A module's cover needs a conductive seal along its joint with the metal housing.

The cover has one open groove, 1.0 mm wide and 0.6 deep, in the shape of a U. With x measured back from the module's stop and y from its middle, the groove's centre line crosses the front at x 5.85. It follows both sides at y ±7.35, moves out to ±7.95 at about x 22, and ends at x 53.65. The housing's flat land closes the groove tightly at the front, where the screws are. Across the front, out to y ±5.85, that land belongs to a metal retainer set flush into the housing. At the rear the joint may stand open by 0.07.

The seal must touch everywhere without holding the cover off, and must stay with the cover when it is handled. Volume is 50,000 a year, at 0 to 70 °C.

A loose cord this thin would be slow to lay and would fall out. I use one bead of soft conductive silicone, dispensed into the groove by a robot, where it bonds as it cures.

The bead is 0.80 mm high. That gives a squeeze of 25% at the front, and (0.80 - 0.67) / 0.80 = 16% at the rear, where the joint stands open.

That holds only for a bead of the drawn height. A dispensed bead of this size commonly varies by ±0.1 mm. With a height of 0.75, the lowest bead would be 0.65 and would miss the housing at the rear by 0.02. With 0.80, the lowest bead, 0.70, is still squeezed by 0.03 at the rear, and the highest, 0.90, has a section of 0.59 mm², which still fits the groove.

It is 0.7 mm wide in the 1.0 mm groove, because the squeezed rubber has to go somewhere. At the nominal height, its section of 0.52 mm² fits the groove's 0.60. The top edges are rounded to 0.3 mm, so first contact is narrow and soft. The U is unbroken and stops 0.15 mm short of the groove's ends.

The model, in CadQuery:

```python
"""Seam gasket."""

import cadquery as cq

WIDTH = 18.35
INNER_R = 0.5
ROOM_X, ROOM_Y, WIDE_X, WIDE_Y = 6.2, 7, (21.3, 22.5), 7.6  # the optics room, and where it widens for the board
REAR_WALL_X = (55.3, 56.3)
SEAL_W = 0.7
SEAL_H = 0.8
SEAL_R = 0.3
SEAL_END_X = 53.5


def room(inset=0):
    half = [(ROOM_X + inset, ROOM_Y - inset), (WIDE_X[0] + inset / 4, ROOM_Y - inset), (WIDE_X[1] + inset / 4, WIDE_Y - inset),
            (REAR_WALL_X[0] - inset, WIDE_Y - inset)]
    return (
        cq.Workplane("XY")
        .polyline([(x, -y) for x, y in half] + half[::-1])
        .close()
        .extrude(SEAL_H)
        .edges("|Z")
        .fillet(max(2 * INNER_R - inset, INNER_R))
    )


def seam_band():
    """A U round the front and both sides of the room, on the housing's and the retainer's lands."""
    front = cq.Workplane("XY").box(SEAL_END_X, WIDTH, SEAL_H, centered=(False, True, False))
    return room(-SEAL_W).cut(room()).intersect(front)


# the top edges are rounded, except across the two ends
result = seam_band().faces(">Z").edges("not >X").fillet(SEAL_R)
```
